A servo's output shaft must move a steering link through a ball. The shaft ends in a spline of 20 teeth, 4.85 mm over the tips and 4.3 mm at the roots, standing 3.5 mm above the lid. A 2 x 6 mm screw with a 4.7 mm flange forms its thread in the shaft's end. The link's socket takes a 4.8 mm ball, whose centre lies 13.8 mm from the shaft's axis and 5.6 mm above the shaft's end. The link can pull sideways with 30 N in any direction. The horn must have no play on the spline and come off for repair. It is used outdoors on a toy truck; quantity 200,000 a year, at low cost.

Low cost favours hub, arm and ball in one moulding, if plastic can carry the ball. The 2.7 mm neck bends under 30 N on a 2.6 mm lever: 78 / 1.93 = 40 MPa. Nylon with 30% glass takes that.

The arm is 5.7 mm wide and 3.1 mm thick. A pull along the arm bends it to 30 × 6.95 / 9.1 = 23 MPa; one across also twists it. A curved blend joins the arm to the higher hub.

The mould parts through the ball and along the middle of the arm, since a ball on a neck can't be pulled out endwise. A slide forms the spline and the screw hole.

The spline is 0.04 mm tight, so the horn pushes on without play. It is 3.1 mm deep and bottoms on the shaft's end, which leaves 0.4 mm above the lid. The 1.2 mm web over it takes the screw's flange. A hexagonal collar stands under the neck.

CAD program (build123d, mm):

```python
"""Horn. Z runs up the shaft's axis from the underside of the hub, 3.1 mm below the shaft's end; the arm points to +Y.

Only SPLINE_Z and HORN_Z are heights from the base of the servo's case.
"""

from math import cos, radians, sin
from build123d import *

DRAFT = 0.6
LEAD_IN = 0.3
EDGE_R = 0.25
SPLINE_TEETH, SPLINE_D, SPLINE_ROOT_D, SPLINE_GRIP = 20, 4.85, 4.3, 0.04  # the horn is a tight push fit
SPLINE_Z = (30.6, 34)
HORN_Z = 30.9
HUB_D, HUB_H = 7.7, 4.3
ARM_W, ARM_H, ARM_BLEND_L, ARM_BLEND_R = 5.7, (0.2, 3.3), 2.2, 4
BALL_D, BALL_REACH, BALL_H = 4.8, 13.8, 8.7  # 4.8 mm ball for model steering links
HEX_AF, HEX_H, NECK_D, NECK_H, NECK_BLEND_R = 4.5, 4.5, 2.7, 6.1, 0.5
FLANGED_CLEAR_D = 2.2
UP = (Align.CENTER, Align.CENTER, Align.MIN)


def level(z):
    return Plane.XY.offset(z)


def polar(r, angle):
    return r * cos(radians(angle)), r * sin(radians(angle))


def spline(z, less=0.0):
    step = 360 / SPLINE_TEETH
    tooth = ((SPLINE_ROOT_D, -0.38), (SPLINE_D, -0.12), (SPLINE_D, 0.12), (SPLINE_ROOT_D, 0.38))
    with BuildSketch(level(z)) as serration:
        Polygon(*[polar((d - less) / 2, (k + a) * step) for k in range(SPLINE_TEETH) for d, a in tooth], align=None)
    return serration.sketch


under, over = ARM_H
start, end, crest = HUB_D / 2 - LEAD_IN, BALL_REACH + ARM_W, HUB_H - EDGE_R
with BuildPart() as arm:
    # The mould parts along the middle of the arm, so its faces fall away to both sides
    with BuildSketch(Plane.YZ):
        with BuildLine():
            Polyline((start + ARM_BLEND_L, over), (end, over), (end, under), (0, under), (0, crest), (start, crest))
            RadiusArc((start, crest), (start + ARM_BLEND_L, over), -ARM_BLEND_R)
        make_face()
    extrude(amount=ARM_W, taper=DRAFT, both=True)
    with BuildSketch():
        with Locations((0, BALL_REACH / 2)):
            SlotCenterToCenter(BALL_REACH, ARM_W, rotation=90)
    extrude(amount=HUB_H, mode=Mode.INTERSECT)
    fillet(arm.edges().filter_by(lambda e: e.center().Y > start and abs(e.center().X) > ARM_W / 8 and e.bounding_box().size.Z < HUB_H - over), EDGE_R)

with BuildPart() as stud:
    foot, corner = (under + over) / 2, HEX_AF / 2 + LEAD_IN
    with BuildSketch(Plane.YZ) as profile:
        Polygon((0, foot), (corner, foot), (corner, HEX_H), (NECK_D / 2, NECK_H), (NECK_D / 2, BALL_H), (0, BALL_H), align=None)
        with Locations((0, BALL_H)):
            Circle(BALL_D / 2)
        Rectangle(BALL_D, BALL_H + BALL_D, align=(Align.MIN, Align.MIN), mode=Mode.INTERSECT)
        fillet(profile.vertices().filter_by(lambda v: abs(v.X - NECK_D / 2) < 0.01), NECK_BLEND_R)
    revolve(axis=Axis.Z)
    with BuildSketch():
        Circle(BALL_D)
        RegularPolygon(HEX_AF / 2, 6, major_radius=False, mode=Mode.SUBTRACT)
    extrude(amount=NECK_H, mode=Mode.SUBTRACT)

with BuildPart() as horn:
    Cylinder(HUB_D / 2, HUB_H, align=UP)
    fillet(horn.edges().group_by(Axis.Z)[-1], EDGE_R)
    add(arm.part)
    with Locations((0, BALL_REACH)):
        add(stud.part)
    extrude(spline(0, SPLINE_GRIP), amount=SPLINE_Z[1] - HORN_Z, mode=Mode.SUBTRACT)
    Cone(SPLINE_D / 2 + SPLINE_GRIP, SPLINE_ROOT_D / 2 - SPLINE_GRIP, LEAD_IN, align=UP, mode=Mode.SUBTRACT)
    Cylinder(FLANGED_CLEAR_D / 2, HUB_H, align=UP, mode=Mode.SUBTRACT)

result = horn.part
```
